- This is the inner support of a cylindrical oil mist cartridge. It holds the two end caps apart and lets gas out into the pleated media.
- Datum: the lower cap's outside face. The upper cap's outside face must come at 400 mm.
- Caps: 0.8 mm galvanised sheet, each a ring-shaped trough with a 200 mm bore. Their flat starts 103.3 mm from the axis, past the bend of the inner lip.
- Resin fills each trough to 14 mm from the cap's outside face.
- The media pack has a 208.2 mm bore and slides over this part. Gas flows outward, so the pack is pushed away from it.
- Flow: 0.15 m³/s of air with oil mist and water vapour, 5 to 80 °C.
- Load: 3 kN along the axis, from clamping the cartridge's end seals.
- It may not be electrically floating; the lower cap is earthed.
- We build 300 cartridges a year, with one in each.

The part is a perforated tube, because it must be a spacer and a gas passage at once. Galvanised DX51D sheet, 0.8 mm thick, is punched flat on a turret, rolled and resistance welded. The metal can be tacked to the lower cap, which earths it.

The length is 398.4 mm: 400 less two cap thicknesses. Inside it measures 206.6 mm, so the ends stand on the flat of the caps and not on the bend, where they could ride up. Outside it is 208.2 mm, to carry the pack.

Diamonds of 22 x 11 mm, in 42 staggered rows of 22, open 57% of the punched field. The end rows start 4 mm inside the resin, so no blind strip is left above it. A plain strip about 28 mm wide stays clear for the seam.

Clamping bends the sloping strips between the diamonds: 3,000 / 44 = 68 N each, and 68 x 4.65 mm / 1.6 mm³ = about 200 MPa, to be tested.

The part in CadQuery (millimetres):

```python
"""Core. z = 0 is its lower end, which stands in the lower cap, 0.8 mm above that cap's outside face."""

from math import degrees, pi
import cadquery as cq

CART_BORE = 200
CART_L = 400
CAP_T = 0.8
CAP_BEND = 2.5
MESH_T = 0.8
MESH_W, MESH_H, MESH_TIP = 22, 11, 2
MESH_PITCH, ROW_PITCH, MESH_ROWS = 28, 9, 42  # from resin to resin; their long way lies round the tube
MESH_SEAM = 10  # least plain width at the weld
CORE_L = CART_L - 2 * CAP_T  # the core stands on the flat of both caps, and sets the cartridge's length
CORE_D = CART_BORE + 2 * (CAP_T + CAP_BEND + MESH_T)


def mesh_hole():
    """A diamond whose two sharp tips are blunted."""
    w, h, tip = MESH_W / 2, MESH_H / 2, MESH_TIP / 2
    return [(w, -tip), (w, tip), (0, h), (-w, tip), (-w, -tip), (0, -h)]


def mesh_columns(diameter):
    """How many diamonds stand in each row."""
    return int((pi * (diameter - MESH_T) - MESH_SEAM) / MESH_PITCH - 0.5)


def mesh_place(diameter, length, column, row):
    """The middle of a diamond: how far clockwise from the side opposite the seam, and how high. Odd rows are staggered."""
    return (column + row % 2 / 2 - (mesh_columns(diameter) - 0.5) / 2) * MESH_PITCH, length / 2 + (row - (MESH_ROWS - 1) / 2) * ROW_PITCH


diameter = CORE_D
length = CORE_L

places = [mesh_place(diameter, length, column, row) for row in range(MESH_ROWS) for column in range(mesh_columns(diameter))]
diamond = cq.Workplane("YZ").polyline(mesh_hole()).close().extrude(4 * MESH_T, both=True).val()
diamonds = [
    diamond.moved(
        cq.Location((0, 0, 0), (0, 0, 1), -degrees(2 * arc / (diameter - MESH_T)))
        * cq.Location((-diameter / 2, 0, z))
    )
    for arc, z in places
]

result = (
    cq.Workplane("XY")
    .circle(diameter / 2)
    .circle(diameter / 2 - MESH_T)
    .extrude(length)
    .cut(cq.Workplane("XY").newObject(diamonds))
)
```
